Carries trays of circuit boards, some with charged cells, on the two moving tables of a glue dispenser. One part must fit both tables, whose fixings are mirror images. 600 a year.

Datum: tray centre, x right, y rear.

- Tray: 210 x 300 mm, 10 kg, spread.
- Corner stops: four L-shapes outside the tray, outer corners at (±115, ±160), each with three M3 screws at 5/5, 18/5 and 5/18 mm from its corner, reaching 6.2 mm into the plate.
- Right table: fixing centre at (18, -73). Around it are M4 threads at ±73.5, ±55 and 4 mm dowels, 5 mm proud, at ±73.5, 0. Left table: the same about (-18, -73).
- Support: two strips, 60 to 80 mm either side of the fixing centre, from 64 mm before it to 91 mm behind.
- The surface must not conduct, and nothing may stand above it under the tray.
- Sag at the tray's rear edge: 0.2 mm at most.
- Damp air, glue; the plate must return to its place.

Aluminium would conduct, so this is phenolic laminate, milled to 230 x 320 mm, just enough for the corner stops.

Two hole patterns, centred at (18, -73) and (18, 73), make one part serve both tables: turned half round, the second falls where the left table needs it. The M4 heads sink 4.2 mm, so they lie below the surface.

Thickness follows from the rear overhang. The tray reaches 131 mm past the supports with 0.33 N/mm. At 10 mm thick and about 7 GPa, it bends 0.33 x 131⁴ / (8 x 7,000 x 19,200) = 0.09 mm. The nearest screws hold it 36 mm inside the supports' rear end, so it also tilts over that end, which adds 0.33 x 131³ x 36 / (6 x 7,000 x 19,200) = 0.03 mm. That makes 0.12 mm of the 0.2 mm allowed. The same 10 mm holds M3 threads 7 mm deep for the corner stops.

Laminate swells in damp air. So each pattern has one round dowel hole, with 0.02 mm of play, and one slot 1 mm longer than wide that points at it. The hole locates and the slot holds only the angle. Both are blind, 5.5 mm deep from below.

The part in build123d (millimetres):

```python
"""Fixture plate. Two hole patterns let the same plate serve the left table, turned round."""

from build123d import *

PITCH = {3: 0.5, 4: 0.7, 5: 0.8, 6: 1.0}
CLEAR = {3: 3.4, 4: 4.5, 5: 5.5, 6: 6.6}
CAP_BORE = {3: 6.0, 4: 7.5, 5: 9.5, 6: 11.0}
DOWEL_D, DOWEL_IN, DOWEL_PLAY = 4, 5, 0.02  # ISO 2338 4 x 10, pressed half its length into one piece and sliding in the other
DOWEL_SLOT = 1  # a slot for the second dowel of a pair is so much longer than wide
DOWEL_DEEP = DOWEL_IN + 0.5  # of a blind hole or slot that a dowel slides into
LEAD_IN = 0.5
PLATE_W, PLATE_L, PLATE_T, PLATE_INBOARD, PLATE_BEHIND = 230, 320, 10, 18, 73
PLATE_HOLES_W, PLATE_HOLES_L = 147, 110
PLATE_SCREWS = [(a * PLATE_HOLES_W / 2, b * PLATE_HOLES_L / 2) for a in (-1, 1) for b in (-1, 1)]
PLATE_DOWELS = [(a * PLATE_HOLES_W / 2, 0) for a in (-1, 1)]
LOCATOR_HOLES = [(5, 5), (18, 5), (5, 18)]
UP, DOWN, LEFT, RIGHT, FRONT, REAR = (0, 0, 1), (0, 0, -1), (-1, 0, 0), (1, 0, 0), (0, -1, 0), (0, 1, 0)
CUT = Mode.SUBTRACT
TURNS = {UP: (0, 0, 0), DOWN: (180, 0, 0), RIGHT: (0, 90, 0), LEFT: (0, -90, 0), REAR: (-90, 0, 0), FRONT: (90, 0, 0)}


def on(side, level, spots):
    """Places on the face that looks to that side; a spot is the two other coordinates, in the order x, y, z."""
    axis = [abs(v) for v in side].index(1)
    return [Location((*spot[:axis], level, *spot[axis:]), TURNS[side]) for spot in spots]


def about(centre, spots):
    return [(centre[0] + a, centre[1] + b) for a, b in spots]


def slab(x, y, z, mode=Mode.ADD):
    """A block between two x, two y and two z."""
    with Locations((min(x), min(y), min(z))):
        Box(abs(x[1] - x[0]), abs(y[1] - y[0]), abs(z[1] - z[0]), align=Align.MIN, mode=mode)


def span(size):
    return -size / 2, size / 2


def boss(d, z0, z1, places=(Location(),), mode=Mode.ADD):
    with Locations(*[place * Pos(0, 0, (z0 + z1) / 2) for place in places]):
        Cylinder(d / 2, abs(z1 - z0), mode=mode)


def drilled(places, d, depth):
    boss(d, -depth, 0, places, CUT)


def tapped(places, size, depth, blind=True):
    """A thread at its major diameter; a blind one is drilled three pitches deeper."""
    drilled(places, size, depth)
    if blind:
        drilled(places, size - PITCH[size], depth + 3 * PITCH[size])


def counterbored(places, size, depth, sink=None):
    drilled(places, CLEAR[size], depth)
    drilled(places, CAP_BORE[size], sink or sunk(size))


def sunk(size):
    """Depth of a counterbore that hides a socket head."""
    return size + 0.2


def coned(places, d, mouth):
    with Locations(*places):
        Cone(d / 2, mouth / 2, (mouth - d) / 2, align=(Align.CENTER, Align.CENTER, Align.MAX), mode=CUT)


def seat(places, d, depth, lead=LEAD_IN):
    """A bore that locates something, with its lead-in."""
    drilled(places, d, depth)
    coned(places, d, d + 2 * lead)


def hole_and_slot(places, d, depth):
    """Takes a pair of dowels: a round hole locates on the first, and a slot that points at it lets the second hold only the angle."""
    hole, slot = places
    seat([hole], d + DOWEL_PLAY, depth)
    plane = Plane(slot.position, hole.position - slot.position, Plane(slot).z_dir)
    with BuildSketch(plane.offset(-LEAD_IN)) as throat:
        SlotCenterToCenter(DOWEL_SLOT, d + DOWEL_PLAY)
    extrude(throat.sketch, LEAD_IN - depth, mode=CUT)
    extrude(throat.sketch, LEAD_IN, taper=-45, mode=CUT)


def locator_places():
    corners = [(-1, -1), (1, -1), (1, 1), (-1, 1)]
    return [Location((a * PLATE_W / 2, b * PLATE_L / 2, PLATE_T), (0, 0, 90 * k)) for k, (a, b) in enumerate(corners)]


with BuildPart() as plate:
    slab(span(PLATE_W), span(PLATE_L), (0, PLATE_T))
    for y in (-PLATE_BEHIND, PLATE_BEHIND):
        counterbored(on(UP, PLATE_T, about((PLATE_INBOARD, y), PLATE_SCREWS)), 4, PLATE_T)
        hole_and_slot(on(DOWN, 0, about((PLATE_INBOARD, y), PLATE_DOWELS)), DOWEL_D, DOWEL_DEEP)
    tapped([place * Pos(*spot) for place in locator_places() for spot in LOCATOR_HOLES], 3, 7)

result = plate.part
```
